- Function: a fixing point for the lower edge of a plastic belly panel on a drone helicopter.
- Inboard neighbour: the upright outer wall of a 30 mm square steel tube, 2 mm thick, in a welded frame.
- Outboard neighbour: the back of the panel, which leans 14° from upright. The screw is square to the panel, so its axis slopes 14° down toward the tube and meets it 11.6 mm above the tube's lower edge.
- Along that axis the gap is 18.1 mm.
- The screw is M6 and reaches 10.4 mm past the panel's back. Its steel collar, 9 mm outside, must bear on this part.
- Pull up to 150 N; rain, ash and vibration.
- Eight per aircraft, 240 a year.

Two faces that are 14° out of parallel decide the shape. I saw 14 mm round S355 bar to 18.1 mm on its axis, square at the panel end and bevelled 14° at the tube end. The bevel lies flat on the upright wall, so the weld has no wedge-shaped gap to fill, and the screw comes out square to the panel.

Where it meets the tube, the boss keeps about 4 mm from the lower edge, which leaves room for the weld. An M6 thread runs through it. The screw takes hold over 10.4 mm, 1.7 diameters, which is ample for 150 N. The square end is a solid seat for the 9 mm collar.

Sawing gives both end angles from plain bar. Only the hole remains to be drilled and tapped.

The part in FreeCAD (millimetres):

```python
"""Lower boss."""

import math
import FreeCAD as App
import Part
from FreeCAD import Vector

LEAN = 14  # the sides lean in toward the deck
DECK_Z = 1068
DECK_HALF = 207  # where the sides' planes meet the deck


def cos(degrees):
    return math.cos(math.radians(degrees))


def tan(degrees):
    return math.tan(math.radians(degrees))


SKIN = 2
BOND = 0.1
SIDE = App.Placement(Vector(0, -DECK_HALF, DECK_Z), App.Rotation(Vector(1, 0, 0), 90 - LEAN))
BELLY_SCREWS = [(u, -660) for u in (-688, -290, 290, 688)]
LATTICE, INFILL = 3, 1.5
TUBE = 30
TOP_Y = 183
TOP_Z = 1035
LOW_Z = 425
TRUSS_TOP, TRUSS_FOOT = TOP_Z - TUBE / 2, LOW_Z + TUBE / 2
LOW_Y = TOP_Y + (TRUSS_TOP - TRUSS_FOOT) * tan(LEAN)
BOSS_D = 14
SKIN_DEPTH = SKIN + LATTICE + INFILL + 2 * BOND
LOWER_BOSS_L = (-SIDE.multVec(Vector(0, BELLY_SCREWS[0][1], -SKIN_DEPTH)).y - LOW_Y - TUBE / 2) / cos(LEAN)

# round bar, square at x = 0 and sawn to the lean at the far end
bar = Part.makeCylinder(BOSS_D / 2, LOWER_BOSS_L + BOSS_D, Vector(0, 0, 0), Vector(1, 0, 0))
profile = Part.makePolygon([
    Vector(-1, -BOSS_D, -BOSS_D),
    Vector(LOWER_BOSS_L - BOSS_D * tan(LEAN), -BOSS_D, -BOSS_D),
    Vector(LOWER_BOSS_L + BOSS_D * tan(LEAN), -BOSS_D, BOSS_D),
    Vector(-1, -BOSS_D, BOSS_D),
    Vector(-1, -BOSS_D, -BOSS_D),
])
boss = bar.common(Part.Face(profile).extrude(Vector(0, 2 * BOSS_D, 0)))
boss = boss.cut(Part.makeCylinder(3, 60, Vector(-30, 0, 0), Vector(1, 0, 0)))

result = boss
Part.show(result)
```
